Please design the piece that closes the underside of our exhaust shut-off valve and guides its stem. Vacuum and corrosive exhaust gas are above it, 5.5 bar of air below.

Take the valve's axis at the chamber body's underside as datum, z up. The body has a 34 mm bore from there upward, and four M4 threads on a 34 mm square. The exhaust line crosses the bore above z = 39.

An 8 mm stem slides 6 mm on the axis, in a bush 8 x 10 x 12. A steel bellows round it, 22 mm outside and 10 mm inside, starts at z = 28. The bellows' inside must breathe to the room and never see the compressed air.

From below, an air cylinder of 30 mm bore with a 44 mm square flange closes against your part at z = -10. Its piston needs air on top, from an M5 fitting that faces the rear (+y). 150 a year.

This part separates three spaces: exhaust vacuum, room air inside the bellows, and compressed air. It is 316L, because the bellows is welded to it and the exhaust gas touches it. The spigot and the bush's seat are turned in one chucking, so the stem runs true to the body's bore; the flange is then milled.

The 33.9 mm spigot carries a groove 1.95 mm deep for a 2.5 mm O-ring, which is squeezed by 20%. On top, a step 22 mm across gives the bellows a rim to be welded to at z = 28, 11 mm below the exhaust line.

The flange is 44 mm square like the cylinder's, and 10 mm thick, which leaves 2.5 mm of metal above and below the M5 port. From the port, a cross drilling and a 2 mm riser 10 mm off the axis lead the air onto the piston.

A stem O-ring at z = -6 holds that air back. Above it, a 2 mm side hole vents the bellows through the stem's bore.

CAD program (OpenSCAD, mm):

```openscad
// Valve bonnet.

$fn = 96;

eps = 0.01;

CLEAR_4 = 4.5;
RADIAL_GROOVE = [3.2, 2];
VALVE_D = 34;
VALVE_FLANGE = 44;
VALVE_FLANGE_T = 10;
VALVE_SPIGOT_H = 28;
VALVE_SCREW_PITCH = 34;
VALVE_VENT_Z = -2.5;
VALVE_SEAL_Z = 19.5;
VALVE_STEM_SEAL_Z = -6;
STEM_GROOVE = [2.6, 1.65];  // wide and deep for cord 2
STEM_BUSH = [8, 10, 12];
VALVE_BELLOWS = [10, 22];
AIR_BORE = 2;
AIR_DRILLING = [2.5, 14];
AIR_RISER_Y = 10;

r = VALVE_D / 2 - 0.05;
half = VALVE_FLANGE / 2;
stem = STEM_BUSH[0];
bush = STEM_BUSH[1];
bush_l = STEM_BUSH[2];

// A cylinder between two heights.
module rod(d, z0, z1) {
    translate([0, 0, z0]) cylinder(d = d, h = z1 - z0);
}

module radial_groove(bore_d, middle, groove = RADIAL_GROOVE) {
    rotate_extrude()
        translate([bore_d / 2 - groove[1], middle - groove[0] / 2])
            square([groove[1] + eps, groove[0]]);
}

module valve_flange() {
    offset(r = 4) square(VALVE_FLANGE - 8, center = true);
}

module spigot() {
    rotate_extrude()
        polygon([
            [0, -eps],
            [r, -eps],
            [r, VALVE_SPIGOT_H - 3.5],
            [r - 0.6, VALVE_SPIGOT_H - 2],
            [VALVE_BELLOWS[1] / 2, VALVE_SPIGOT_H - 2],
            [VALVE_BELLOWS[1] / 2, VALVE_SPIGOT_H],
            [0, VALVE_SPIGOT_H]
        ]);  // the bellows is welded to the rim of the top step
}

module bonnet() {
    difference() {
        union() {
            translate([0, 0, -VALVE_FLANGE_T])
                linear_extrude(VALVE_FLANGE_T) valve_flange();
            spigot();
        }

        radial_groove(VALVE_D, VALVE_SEAL_Z);
        rod(stem + 0.2, -VALVE_FLANGE_T - eps, VALVE_SPIGOT_H + eps);
        rod(bush, VALVE_SPIGOT_H - bush_l, VALVE_SPIGOT_H + eps);
        rod(stem + 2 * STEM_GROOVE[1],
            VALVE_STEM_SEAL_Z - STEM_GROOVE[0] / 2,
            VALVE_STEM_SEAL_Z + STEM_GROOVE[0] / 2);

        for (i = [-1, 1], j = [-1, 1])
            translate([i * VALVE_SCREW_PITCH / 2, j * VALVE_SCREW_PITCH / 2, 0])
                rod(CLEAR_4, -VALVE_FLANGE_T - eps, eps);

        // M5 air port, led to the top of the piston
        translate([0, half + eps, -VALVE_FLANGE_T / 2]) rotate([90, 0, 0]) {
            cylinder(d = 5, h = 6.5 + eps);
            cylinder(d = AIR_DRILLING[0], h = AIR_DRILLING[1] + eps);
        }
        translate([0, AIR_RISER_Y, 0])
            rod(AIR_BORE, -VALVE_FLANGE_T - eps, -VALVE_FLANGE_T / 2);

        // vents the inside of the bellows, past the seam of the bush
        translate([half + eps, 0, VALVE_VENT_Z]) rotate([0, -90, 0])
            cylinder(d = AIR_BORE, h = half + eps);
    }
}

bonnet();
```
